A pneumatic carton clamp has a cylinder rod and a roller working in the open at each end. They need a cover that keeps fingers out from above and from the sides, yet lets a fitter see both without taking it off.

Measured from the rod's axis and from the outer face of the cylinder's end plate:
- the end plate is 84 mm wide and reaches 49.5 mm up; two M6 screws enter it 43.5 mm up and 30 mm to each side, and may hold the cover too;
- a lug on the rod, 30 mm wide and 16 mm high above the axis, travels between 81 and 166 mm out;
- the roller turns between 15 and 57 mm out and reaches up to 3 mm under the axis; the fixed cheeks that hold it are 46 mm wide over all;
- the jaw's parts below reach up to 36 mm under the axis;
- cover at least the first 110 mm.

It gets knocked by cartons. Two per machine, 300 a year.

Sheet steel bent to a U covers three sides and stays open below, where the jaw moves. The guard is 90 mm wide, 66 mm high and reaches 170 mm out. Its sides end 32 mm under the axis, 4 mm above the jaw's parts. The lug has 28.5 mm of room on each side, and the roller's cheeks have 20.5 mm.

The 110 mm asked for are too short. With the jaw open, they would leave 46 mm bare between the guard's end and the lug. A finger put in there from above would be caught as the jaw shuts, since only 16.5 mm stay free over the lug and a finger needs 25 mm. At 170 mm the guard ends 4 mm beyond the open lug.

Holes of 4.5 mm let the eye through but no fingertip. They are staggered, with at least 4.5 mm of metal between them, and stay clear of the bends.

A tab 16 mm high is bent up at the inner end and goes under the heads of the two M6 screws. It is 76 mm wide, which stops it 4 mm short of each side bend. DC01 at 1.5 mm bends without cracking. It is painted.

The tab's bend alone is too weak for knocks: at 76 x 1.5 mm it yields at about 5.7 Nm, which is 34 N on the outer end. So each side has a foot 16 mm wide at its inner end, bent inward to lie on the end plate, which takes a knock from above. The foot ends 18 mm above and under the axis, and so lies between the heads of the cylinder's screws. 100 N from above on the outer end bears on the feet's lower edges, 52 mm under the guard's top, and pulls the tab with 100 x 170 / 52 = 327 N. That acts 5.3 mm from the M6 screws' heads and bends the tab with 1.7 Nm, which 23 mm of its width can bear.

A knock from below would lift the feet and still bend the tab, so each foot also has a button-head screw M5 x 10, 10 mm under the axis and 36 mm to the side. The end plate's designer is asked for an M5 thread right through the plate at both places. A key 200 mm long reaches both from the open end. The screws sit 44 mm under the guard's top, so 100 N from below on the outer end pulls each with 100 x 170 / 44 / 2 = 193 N. That acts 3.5 mm from the screw's head and bends the foot with 0.7 Nm, which 10 mm of its height can bear.

The part in build123d (millimetres):

```python
"""Guard. Z points outward and Y down. Its top lies on Y = 0, 34 mm above the rod's axis; the tab and the feet stand on the end plate, two thicknesses behind Z = 0.

STAY_Z and GUARD_Z are heights in the machine, where the rod's axis lies at 499.
"""

from math import acos, sin, tan
from build123d import *

STAY_X = 30
STAY_Z = 542.5
SHEET_T = 1.5
CYLINDER_Z = 499
GUARD_W, GUARD_L, GUARD_Z, GUARD_TAB, MESH_D, MESH_PITCH = 90, 167, (467, 533), (76, 16), 4.5, (10, 7.5)
GUARD_FOOT, GUARD_SCREW = (16, 36), (36, 10)  # a foot's width and height, midway on the rod's axis; its screw, to the side and under that axis
BASE = (Align.CENTER, Align.CENTER, Align.MIN)
CUT = Mode.SUBTRACT
RIGHT = (1, 0, 0)
BACK = (0, 1, 0)
UP = (0, 0, 1)
DOWN = (0, 0, -1)


def on(point, way=UP, x=None):
    """The place at a point whose Z looks along way."""
    return Plane(origin=point, x_dir=x, z_dir=way).location


def peg(point, way, d, length, mode=Mode.ADD):
    with Locations(on(point, way)):
        Cylinder(d / 2, length, align=BASE, mode=mode)


def outline(points, plane=Plane.XY):
    """A polygon as a sketch; a third number rounds that corner."""
    corners = [Vector(p[0], p[1]) for p in points]
    if sum(a.cross(b).Z for a, b in zip(corners, corners[1:] + corners[:1])) < 0:
        return outline(points[::-1], plane)
    arcs = []
    for point, before, here, after in zip(points, corners[-1:] + corners[:-1], corners, corners[1:] + corners[:1]):
        back, ahead, radius = (before - here).normalized(), (after - here).normalized(), point[2] if len(point) > 2 else 0
        half = acos(max(-1, back.dot(ahead))) / 2
        crown = here + (back + ahead).normalized() * (radius / sin(half) - radius) if radius else None
        arcs.append((here + back * (radius / tan(half)), crown, here + ahead * (radius / tan(half))))
    edges = []
    for arc, following in zip(arcs, arcs[1:] + arcs[:1]):
        if arc[1] is not None:
            edges.append(Edge.make_three_point_arc(*arc))
        if (following[0] - arc[2]).length > 1e-6:
            edges.append(Edge.make_line(arc[2], following[0]))
    return Sketch([plane * Face(Wire(edges))])


def channel(w, h, t, r, plane=Plane.XY):
    """The section of a bent U, w over the legs: its back lies on Y = 0, its legs point to +Y."""
    return outline([(w / 2, h), (w / 2, 0, r + t), (-w / 2, 0, r + t), (-w / 2, h),
                    (t - w / 2, h), (t - w / 2, t, r), (w / 2 - t, t, r), (w / 2 - t, h)], plane)


def mesh(first, rows):
    """Staggered holes as (across, along the guard)."""
    along, across = MESH_PITCH
    return [(first + row * across, 6 + (k + row % 2 / 2) * along) for row in range(rows) for k in range(16)]


GUARD_H, GUARD_SIDE_MESH, GUARD_TOP_MESH = GUARD_Z[1] - GUARD_Z[0], mesh(8.5, 8), mesh(-30, 9)

t, (tab_w, tab_h) = SHEET_T, GUARD_TAB
side, axis, (foot_w, foot_h), (screw_x, screw_drop) = GUARD_W / 2, GUARD_Z[1] - CYLINDER_Z, GUARD_FOOT, GUARD_SCREW
with BuildPart() as guard:
    extrude(channel(GUARD_W, GUARD_H, t, t), GUARD_L)
    with BuildSketch(Plane.YZ):
        with BuildLine():
            RadiusArc((0, 0), (-t, -t), t)
            Polyline((-t, -t), (-tab_h, -t), (-tab_h, -2 * t), (-t, -2 * t))
            RadiusArc((-t, -2 * t), (t, 0), -2 * t)
            Line((t, 0), (0, 0))
        make_face()
    extrude(amount=tab_w / 2, both=True)
    for s in (-1, 1):
        peg((s * STAY_X, GUARD_Z[1] - STAY_Z, -t), DOWN, 6.6, t, CUT)
        foot = [(s * side, 0), (s * side, -2 * t, 2 * t), (s * (side - foot_w), -2 * t),
                (s * (side - foot_w), -t), (s * (side - t), -t, t), (s * (side - t), 0)]
        extrude(outline(foot, Plane.XZ.offset(-axis)), foot_h / 2, both=True)
        peg((s * screw_x, axis + screw_drop, -2 * t), UP, 5.5, t, CUT)
    with Locations([on((0, y, z), RIGHT) for y, z in GUARD_SIDE_MESH]):
        Cylinder(MESH_D / 2, GUARD_W + 2, mode=CUT)
    with Locations([on((x, 0, z), BACK) for x, z in GUARD_TOP_MESH]):
        Cylinder(MESH_D / 2, 2 * t + 1, mode=CUT)

result = guard.part
```
